Telescopic forks are bolted across two floor tubes of a crane's carriage, and each crossing needs a firm seat. The tube is 100 mm wide with a 6 mm wall and 12 mm corner radii; its top is level. The fork's foot is 170 mm along the tube, 80 mm across it and 15 mm thick. It is held by four M12 x 30 bolts, 66 mm either side of the centre along the tube and 21 mm across. With the forks right out, one crossing is pressed down with 17 kN while the other is pulled up with 10 kN, and the sides change with each reach. The forks must come off for repair. Quantity: 400 a year, for a dry hall.

A 6 mm tube wall is too thin for M12 threads that are pulled at every reach, and nuts inside the tube can't be held. So a plate of S355 is welded on top and carries the threads.

It is 20 mm thick. The bolts reach 30 - 15 = 15 mm into it, more than their own diameter, and stop 5 mm short of the tube. The pull is 10 / 4 = 2.5 kN a bolt, light for M12.

The outline matches the foot, 170 x 80 mm, so the foot bears on its whole face. That also leaves 10 mm to each side of the tube, so the weld lies where its corners begin to round. The corners have a 5 mm radius. The laser cuts the outline; the four threads are tapped after welding, so that heat and spatter don't spoil them, and are masked for painting.

The model, in CadQuery:

```python
"""Fork pad."""

import cadquery as cq

PAD_T = 20
FORK_FOOT_L = 170
FORK_FOOT_W = 80

result = (
    cq.Workplane("XY")
    .rect(FORK_FOOT_L, FORK_FOOT_W)
    .extrude(PAD_T)
    .edges("|Z")
    .fillet(5)
    .faces(">Z")
    .workplane(origin=(0, 0, PAD_T))
    .rarray(2 * 66, 2 * 21, 2, 2)
    .hole(12)
)
```
